Two steel plates with magnets face each other across a flat coil, and two posts hold them apart. Design the post.

- Distance between the plates' inner faces: 25 mm. The magnets clear the coil by only 1.5 mm on each side, so the length matters.
- The magnets pull the plates together with 530 N, shared by two posts.
- Upper plate: 5 mm thick, with a 6.7 mm hole at each post. The post must be located by it and stay there while the lower plate is brought up.
- An M4 screw runs down each post's axis, from above the upper plate into the lower one.
- The plates move ±1 mm sideways. Some posts pass through a fixed ring with a 10.9 mm bore and must keep at least 1.2 mm clear of it when centred.
- The post shouldn't be attracted by the magnets during assembly.
- 80 a year.

The ring's bore less twice 1.2 mm allows 8.5 mm outside; I take 8 mm, a stock bar size, which leaves 1.45 mm. The M4 screw needs a 4.5 mm bore. That leaves 34 mm² of section, and half of 530 N loads it with only 8 MPa. The screw adds more: clamping with 2 kN puts about 60 MPa on the post and 130 MPa on its narrow upper shoulder, so the torque has to be limited.

The material is therefore chosen for the magnets, not for strength: 316 stainless isn't pulled toward them while the plates are being closed.

The body is 25 mm long between two square faces, turned in one clamping so that they are parallel. All posts of a pair should come from the same batch. At the top a spigot of 6.5 mm enters the plate's 6.7 mm hole, with room for adhesive. It is 4 mm long in a 5 mm plate, so it can't stand proud and hold the screw's clamping force off the shoulder. Bonded there, the post stays in place while the lower plate comes up. The lower end is plain.

CAD program (CadQuery, mm):

```python
"""Yoke spacer. Its spigot is bonded into the upper yoke."""

import cadquery as cq

CARRIER = dict(z=626, h=34)
COIL_PLATE = dict(t=10)
FINE_MAGNET = dict(t=6, gap=1.5)
YOKE = dict(t=5, post=8, spigot=6.5)
DECK_Z = CARRIER["z"] + CARRIER["h"]
UPPER_YOKE_Z = DECK_Z + COIL_PLATE["t"] + FINE_MAGNET["gap"] + FINE_MAGNET["t"]
LOWER_YOKE_Z = DECK_Z - FINE_MAGNET["gap"] - FINE_MAGNET["t"] - YOKE["t"]
CLEAR = {3: 3.4, 4: 4.5, 5: 5.5, 6: 6.6, 8: 9, 10: 11, 12: 13.5, 24: 25}

r, spigot, bore, length = YOKE["post"] / 2, YOKE["spigot"] / 2, CLEAR[4] / 2, UPPER_YOKE_Z - LOWER_YOKE_Z - YOKE["t"]
spacer = (
    cq.Workplane("XY")
    .circle(r)
    .extrude(length)
    .faces(">Z")
    .workplane()
    .circle(spigot)
    .extrude(4)
    .faces(">Z")
    .edges()
    .chamfer(0.3)
    .faces(">Z")
    .workplane()
    .hole(2 * bore)
)

result = spacer
```
